Roof and sides of a benchtop spin coater, keeping spilt liquid off the electrics. Origin: spindle axis, cabinet's lower edge; y rearward, z up.

- Base: side faces at x ±113.5, M4 at y −170, −30 and 70, z 11. Rear wall: outer face y 115, top z 174, M4 at y 104, z 153. Spindle brace: M4 at y −40 and 70, z 131.
- Control panel, 1.5 mm sheet: outer corner at y −225, z 79, then 42° upward. M4 at x ±108, on the front at z 32 and 17 and 104.5 up the slope; at x 0 and ±83, 139.5 up.
- Upper housing: underside z 178, M4 at (±95, ±85), M12 gland at (−78, −97). A 1.5 mm gasket, squeezed to 1, seals under housing and panel top.
- The 210 mm bowl passes the roof. A pan, 214 inside, rim at z 171.2, catches leaks.
- Earth wire: M4.
- Load: 50 N resting hand.
- 120 a year.

Liquid must not find a seam above the electrics, so roof and both sides are folded from one sheet of 1.5 mm DC01 steel, laser-cut and powder-coated. The sheet stays bare round the earth stud and round the housing's four screws, since the housing is earthed through them.

The roof's front edge turns down at 42° into a 19 mm lip, which runs under the panel's top edge from side to side. With the gasket on it, what enters between housing and panel runs off at the sides. There the lip only lies over the side's edge: at each end liquid could creep in through a 0.5 mm slit and the corner's bend relief. A 3 mm bead of neutral-cure silicone sealant therefore closes both from inside; it is laid after powder-coating and before the gasket goes on. At the rear a 10 mm lip hangs outside the wall, 0.4 mm clear of it, so drips fall outside the cabinet.

The roof opening is 212 mm across: about 1 mm clear of the bowl all round, yet inside the pan's 214 mm rim, so what drops through is caught. Foam tape stuck under the roof closes the 4.3 mm gap down to the rim, so that nothing creeps past it.

The housing's screws lie 20 mm from the sides, which take the hand's load almost directly. Flanges 16 mm wide along the sides' front edges hold six clinch nuts for the panel, and the front lip three more. The side holes are 5 mm for M4, because they must line up across several folds.

The model, in CadQuery, is of the folded sheet alone, without the silicone beads, the foam tape and the bare patches in the powder coat:

```python
"""Cover. Roof and both sides in one sheet. Its front lip runs under the control panel from side to side, and its drip lip laps over the rear wall. Here z counts from the bench, 15 mm below the cabinet's lower edge."""

from math import cos, radians, sin, tan
import cadquery as cq

DOWN, REAR, FRONT = (0, 0, -1), (0, 1, 0), (0, -1, 0)
BOTH = (-1, 1)
LOOSE_HOLE = 5  # for M4, across bends
CLINCH_HOLE = {3: 4.2, 4: 5.4}
WIDTH = 230
HALF = WIDTH / 2
NOSE = 110
SLOPE = 42
CABINET_H = 178
FOOT_H = 15
SHEET = 1.5  # every inside bend radius is one thickness
CHASSIS_T = 2
FLANGE_HOLE = 11
COVER_FLANGE = 16
COVER_LIP = 19
DRIP_LIP = 10
GASKET_GAP = 1
SEAM = 0.3
FOLD_PLAY = 0.4  # a side, for powder and folds where one folded piece lies in another
SIDE_SCREW_Y, SIDE_SCREW_DROP = (-170, -30, 70), 25
FLOOR_Z = FOOT_H + CHASSIS_T
TOP_Z = FOOT_H + CABINET_H
ROOF_Z = TOP_Z - GASKET_GAP
FRONT_Y = -HALF - NOSE
NOSE_Z = TOP_Z - NOSE * tan(radians(SLOPE))
SLOPE_L = NOSE / cos(radians(SLOPE))
LIP_Y = -HALF + (SHEET + GASKET_GAP) / sin(radians(SLOPE)) - GASKET_GAP / tan(radians(SLOPE))
LIP_S = SLOPE_L + (SHEET + GASKET_GAP) / tan(radians(SLOPE)) - GASKET_GAP / sin(radians(SLOPE)) - COVER_LIP
ROOF_Y = LIP_Y + 2 * SHEET * tan(radians(SLOPE / 2))
LIP_FLAT = COVER_LIP + LIP_Y - ROOF_Y
EDGE_SCREW_X, EDGE_SCREW_S, EDGE_SCREW_Z = 108, (17, 104.5), 47
ROW_SCREW_X, ROW_SCREW_S = 83, 139.5
HOUSING_SCREW_X, HOUSING_SCREW_Y, BOWL_OPENING = 95, 85, 212
GLAND_AT = (-78, -97)
GLAND_HOLE = 12.3
PILLAR_L = 138.5
BRACE_SCREW_Y = (-40, 70)
BRACE_Z = FLOOR_Z + PILLAR_L
PLATE_Z = BRACE_Z + SHEET
COVER_STUD = (-66, 105)
STUD_D = 4

PANEL = cq.Plane((0, FRONT_Y, NOSE_Z), (1, 0, 0), (0, -sin(radians(SLOPE)), cos(radians(SLOPE))))
PANEL_OUT = PANEL.zDir
ROW_SEATS = [(i * ROW_SCREW_X, ROW_SCREW_S) for i in (-1, 0, 1)]
EDGE_SEATS = [(i * EDGE_SCREW_X, s) for i in BOTH for s in EDGE_SCREW_S]
FRONT_SEATS = [(i * EDGE_SCREW_X, EDGE_SCREW_Z) for i in BOTH]
LOW_SEATS = [(y, FOOT_H + FLANGE_HOLE) for y in SIDE_SCREW_Y]
HIGH_SEATS = [(HALF - FLANGE_HOLE, TOP_Z - SIDE_SCREW_DROP)]
BRACE_SIDE_SEATS = [(y, PLATE_Z - FLANGE_HOLE) for y in BRACE_SCREW_Y]
SIDE_SEATS = LOW_SEATS + HIGH_SEATS + BRACE_SIDE_SEATS
HOUSING_SEATS = [(i * HOUSING_SCREW_X, j * HOUSING_SCREW_Y) for i in BOTH for j in BOTH]


def holes(workplane, places, d):
    """Cutters through one sheet, down from the workplane."""
    return workplane.pushPoints(places).circle(d / 2).extrude(-SHEET)


def flange(corner, way, inward, width, leg, t=SHEET, angle=90):
    """A bend and its leg. corner: the middle of the sharp outside edge; way: how the sheet runs up to it; leg: outside length."""
    setback = 2 * t * tan(radians(angle / 2))
    way = cq.Vector(way)
    plane = cq.Plane(cq.Vector(corner) - way * setback, way, way.cross(cq.Vector(inward)))

    def on_bend(r, a):
        return r * sin(radians(a)), 2 * t - r * cos(radians(a))

    return (
        cq.Workplane(plane)
        .moveTo(0, 0)
        .threePointArc(on_bend(2 * t, angle / 2), on_bend(2 * t, angle))
        .polarLine(leg - setback, angle)
        .polarLine(t, angle + 90)
        .polarLine(setback - leg, angle)
        .threePointArc(on_bend(t, angle / 2), (0, t))
        .close()
        .extrude(width / 2, both=True)
    )


drip_y = HALF + FOLD_PLAY + SHEET
middle, length = (ROOF_Y + drip_y) / 2 - SHEET, drip_y - 2 * SHEET - ROOF_Y
side_y = -HALF + 3 * SHEET / sin(radians(SLOPE)) - (2 * SHEET + GASKET_GAP) / tan(radians(SLOPE))
knee = 3 * SHEET * tan(radians(45 - SLOPE / 2))

cover = cq.Workplane("XY", origin=(0, middle, ROOF_Z - SHEET)).box(
    WIDTH - 4 * SHEET, length, SHEET, centered=(True, True, False)
)
cover = cover.union(flange((0, LIP_Y, ROOF_Z), FRONT, DOWN, WIDTH - 4 * SHEET, COVER_LIP, angle=SLOPE))
# The lip lies 0.5 clear of the sides' edges; silicone closes slits and bend reliefs from inside
lip = (
    cq.Workplane(PANEL)
    .workplane(offset=-2 * SHEET - GASKET_GAP)
    .center(0, LIP_S)
    .box(WIDTH, LIP_FLAT - 1, SHEET, centered=(True, False, False))
)
cover = cover.union(lip)
cover = cover.union(flange((0, drip_y, ROOF_Z), REAR, DOWN, WIDTH - 4 * SHEET, DRIP_LIP))

side = [
    (HALF, FOOT_H),
    (HALF, ROOF_Z - 2 * SHEET),
    (side_y, ROOF_Z - 2 * SHEET),
    (FRONT_Y + 3 * SHEET, NOSE_Z - knee),
    (FRONT_Y + 3 * SHEET, FOOT_H),
]
for x in (-HALF, HALF - SHEET):
    cover = cover.union(cq.Workplane("YZ", origin=(x, 0, 0)).polyline(side).close().extrude(SHEET))

first, last, high = knee + SEAM, LIP_S - 2 * SEAM, NOSE_Z - knee - SEAM
for i in BOTH:
    slope_corner = PANEL.toWorldCoords((i * HALF, (first + last) / 2, -SHEET))
    cover = (
        cover.union(flange((i * HALF, middle, ROOF_Z), (i, 0, 0), DOWN, length, COVER_FLANGE))
        .union(flange(slope_corner, PANEL_OUT, (-i, 0, 0), last - first, COVER_FLANGE))
        .union(flange((i * HALF, FRONT_Y + SHEET, (FOOT_H + high) / 2), FRONT, (-i, 0, 0), high - FOOT_H, COVER_FLANGE))
    )

roof = cq.Workplane("XY", origin=(0, 0, ROOF_Z))
cover = (
    cover.cut(holes(cq.Workplane(PANEL).workplane(offset=-SHEET - GASKET_GAP), ROW_SEATS, CLINCH_HOLE[4]))
    .cut(holes(cq.Workplane(PANEL).workplane(offset=-SHEET), EDGE_SEATS, CLINCH_HOLE[4]))
    .cut(holes(cq.Workplane("XZ", origin=(0, FRONT_Y + SHEET, 0)), FRONT_SEATS, CLINCH_HOLE[4]))
    .cut(holes(roof, HOUSING_SEATS, CLINCH_HOLE[4]))
    .cut(cq.Workplane("YZ").pushPoints(SIDE_SEATS).circle(LOOSE_HOLE / 2).extrude(HALF, both=True))
    .cut(holes(cq.Workplane("YZ", origin=(SHEET - HALF, 0, 0)), [COVER_STUD], STUD_D))
    .cut(holes(roof, [(0, 0)], BOWL_OPENING))
    .cut(holes(roof, [GLAND_AT], GLAND_HOLE))
)

result = cover
```
